A servo motor needs a rear cover over its angle sensor that also carries its two cable connectors. Measure from the face of the rear casting it closes on, which is machined bare, is 70 mm square with notched corners and has M3 threads 6 mm deep at ±29.7 mm across and ±18 mm up. Along the notches a 4 mm key must reach the motor's M5 mounting bolts, which lie 26.5 to 29 mm from the axis both across and up. Sensor and lead loops reach 29 mm back. Each connector has a 28 mm square foot, 3 mm thick, with M3 × 8 screws on a 22.6 mm square, an O-ring under it and leads through a 12 mm port; the feet are centred 16 mm either side of the axis, 18 mm back, and sit 37 mm above it. A 1.5 mm rubber gasket seals the joint when squeezed to 1.2 mm. Power and signal leads must stay apart, the connectors must be earthed to the frame through this part, and IP65 applies. The run is 20,000 a year.

Paint would break the earth path, so the order of work matters: the cover is die-cast in A380, painted, and only then milled on the connector pad, the four collars and the screw seats. The collars stand 1.2 mm high at the screws. They stop the gasket's squeeze there and touch the casting metal to metal.

Walls are about 3 mm, and the floor's inside lies 30 mm back, clear of the leads. They are thinnest where each port cuts into the side of the room, 1.2 mm, and outside the mouths of the screw pockets, 1.3 mm. The pad is cast 0.8 mm proud at the mouth, which the draft brings down to 0.25 mm at the rear, and cut flat at 37 mm for the O-rings. It is 5.5 mm thick, less than its tapped holes are deep. The inner holes would open into the sealed room, so a rib under them keeps them blind; the outer ones run out into the open air beneath the pad's overhang.

A wall 2 mm thick and 9 mm high on the floor parts power from signal leads. The M3 heads sit in pockets on lugs 10 mm high, so M3 × 16 screws use all 6 mm of thread.

CAD program (CadQuery, mm):

```python
"""Encoder cover. Origin on the motor's axis, in the face of the rear casting; z points to the rear, y up.
LENGTH and the names ending in _AT count from the motor's front face, 128 mm ahead of that.
Four collars, faced bare after painting, stop the gasket's squeeze there and bond the cover to the casting."""

import math
import cadquery as cq

SQUARE = 70
LENGTH = 161
DRAFT = 1  # degrees, on the outside, the room and the screw pockets
CORE_DRAFT = 1.5
CAST_FILLET = 0.8
COVER_AT = 128
KEY_NOTCH = 23.5
NOTCH_R, LIP_R = 4.5, 2
SCREW_NEAR, SCREW_FAR = 18, 29.7  # off the two middle planes; the cover's four screws are at COVER_SPOTS, and TIE_SPOTS belong to the motor's tie screws
TIE_SPOTS = [(a * SCREW_NEAR, b * SCREW_FAR) for a in (1, -1) for b in (1, -1)]
COVER_SPOTS = [(y, x) for x, y in TIE_SPOTS]
CLEARANCE = {3: 3.4, 4: 4.5}
PITCH = {3: 0.5, 4: 0.7}
HUB_FILLET = 0.6
COVER_WALL, COVER_EDGE, COVER_BOSS_R = 3, 1, 4.8
COVER_LUG = 10
COVER_POCKET_D = 6
COVER_STOP_D = 6
PARTITION_T, PARTITION_H, PARTITION_END = 2, 9, 10  # a wall behind the encoder, between the power leads and the signal leads
GASKET_GAP = 1.2
PAD_TOP, PAD_T, PAD_W, PAD_STOCK = 37, 5.5, 62, 0.8  # seat of the connectors
PORT_D, PORT_DEPTH, FOOT_THREAD, COVER_RIB_W, COVER_RIB_UNDER = 12, 7.5, 5.8, 5, 28.4
CONNECTOR_X, CONNECTOR_AT = 16, 146
FOOT_HOLES = 22.6
FOOT_SPOTS = [(a * FOOT_HOLES / 2, b * FOOT_HOLES / 2) for a in (1, -1) for b in (1, -1)]


def slope(length, degrees=DRAFT):
    return length * math.tan(math.radians(degrees))


def outline(points):
    """A closed polygon as a sketch; a third number rounds that corner."""
    corners = [p[:2] for p in points]
    sketch = cq.Sketch().polygon([*corners, corners[0]])
    for x, y, radius in (p for p in points if len(p) == 3):
        sketch = sketch.reset().vertices(cq.selectors.NearestToPointSelector((x, y, 0))).fillet(radius)
    return sketch.reset()


def drill_depth(size, thread):
    """A blind tapped hole is drilled two pitches past its thread."""
    return thread + 2 * PITCH[size]


def tapped_hole(size, thread):
    """A blind tapped hole from y = 0 down: the thread at its major diameter, then the tap drill and its point."""
    core, deep = (size - PITCH[size]) / 2, drill_depth(size, thread)
    return (
        cq.Workplane("XY")
        .polyline([(0, 0), (size / 2, 0), (size / 2, -thread), (core, -thread), (core, -deep), (0, -deep - slope(core, 20))])
        .close()
        .revolve(360, (0, 0, 0), (0, 1, 0))
    )


def drafted(sketch, start, end, degrees=DRAFT, edge=0):
    """A prism from z = start to z = end that narrows toward its end, where its edge may be rounded."""
    prism = cq.Workplane("XY", origin=(0, 0, start)).placeSketch(sketch).extrude(end - start, taper=degrees)
    if edge:
        prism = prism.faces(">Z" if end > start else "<Z").edges().fillet(edge)
    return prism


def at_screws(bottom_r, top_r, height, z=0):
    """A cone at each of the cover's screws, standing on the given z."""
    cone = cq.Solid.makeCone(bottom_r, top_r, height, cq.Vector(0, 0, z))
    return cq.Workplane("XY").pushPoints(COVER_SPOTS).eachpoint(lambda loc: cone.moved(loc))


def cover_room():
    """The mouth of the cover: its wall runs round four screw bosses, and two ribs keep the connectors' inner screw holes blind."""
    flat, notch, boss_x, boss_y = SQUARE / 2 - COVER_WALL, KEY_NOTCH - COVER_WALL + 0.5, SCREW_FAR - COVER_BOSS_R, SCREW_NEAR - COVER_BOSS_R
    roof, (rib_in, rib_out) = PAD_TOP - PAD_T, (CONNECTOR_X - FOOT_HOLES / 2 + side * COVER_RIB_W / 2 for side in (-1, 1))
    half = [(notch, -flat, 2), (notch, -notch, 4), (boss_x, -boss_y, 3), (flat, -boss_y, 2), (flat, boss_y, 2), (boss_x, boss_y, 3), (notch, notch, 4), (notch, roof, 1.5),
            (rib_out, roof, 1.5), (rib_out, COVER_RIB_UNDER, 1.5), (rib_in, COVER_RIB_UNDER, 1.5), (rib_in, roof, 1.5)]
    return outline([*half, *[(-x, y, r) for x, y, r in half[::-1]]])


def cover_outline(top):
    """The body's outline, with the pad for the connectors on top."""
    flat, half, under = SQUARE / 2, PAD_W / 2, PAD_TOP - PAD_T
    side = [(KEY_NOTCH, -flat, LIP_R), (KEY_NOTCH, -KEY_NOTCH, NOTCH_R), (flat, -KEY_NOTCH, LIP_R), (flat, KEY_NOTCH, LIP_R), (KEY_NOTCH, KEY_NOTCH, NOTCH_R),
            (KEY_NOTCH, under, 1), (half, under, LIP_R), (half, top, LIP_R)]
    return outline([*side, *[(-x, y, r) for x, y, r in side[::-1]]])


machined = True

length = LENGTH - COVER_AT
floor, wall = length - COVER_WALL, COVER_WALL / 2 - SQUARE / 2
cover = drafted(cover_outline(PAD_TOP + PAD_STOCK), GASKET_GAP, length, edge=COVER_EDGE)
cover = cover.cut(drafted(cover_room(), GASKET_GAP, floor, edge=CAST_FILLET))

partition = outline([(-PARTITION_T / 2, wall), (PARTITION_T / 2, wall), (PARTITION_T / 2, PARTITION_END, CAST_FILLET), (-PARTITION_T / 2, PARTITION_END, CAST_FILLET)])
cover = cover.union(drafted(partition, floor, floor - PARTITION_H, CORE_DRAFT))
partition_foot = cq.selectors.BoxSelector((-PARTITION_T, wall, floor - 0.1), (PARTITION_T, PARTITION_END + 1, floor + 0.1))
cover = cover.edges(partition_foot).fillet(HUB_FILLET)

cover = (
    cover.union(at_screws(COVER_STOP_D / 2 - 0.1, COVER_STOP_D / 2, GASKET_GAP))
    .cut(at_screws(CLEARANCE[3] / 2 + slope(COVER_LUG, CORE_DRAFT), CLEARANCE[3] / 2, COVER_LUG))
    .cut(at_screws(COVER_POCKET_D / 2, COVER_POCKET_D / 2 + slope(length - COVER_LUG), length - COVER_LUG, COVER_LUG))
)

if machined:
    port_z = CONNECTOR_AT - COVER_AT
    cover = cover.cut(cq.Workplane("XY", origin=(0, PAD_TOP, 0)).box(2 * SQUARE, 10, 2 * length, centered=(True, False, True)))
    ports = (
        cq.Workplane("XZ", origin=(0, PAD_TOP, port_z))
        .pushPoints([(CONNECTOR_X, 0), (-CONNECTOR_X, 0)])
        .circle(PORT_D / 2)
        .extrude(PORT_DEPTH)
    )
    cover = cover.cut(ports)
    foot_hole = tapped_hole(3, FOOT_THREAD)
    for side in (1, -1):
        for x, z in FOOT_SPOTS:
            cover = cover.cut(foot_hole.translate((side * CONNECTOR_X + x, PAD_TOP, port_z + z)))

result = cover
```
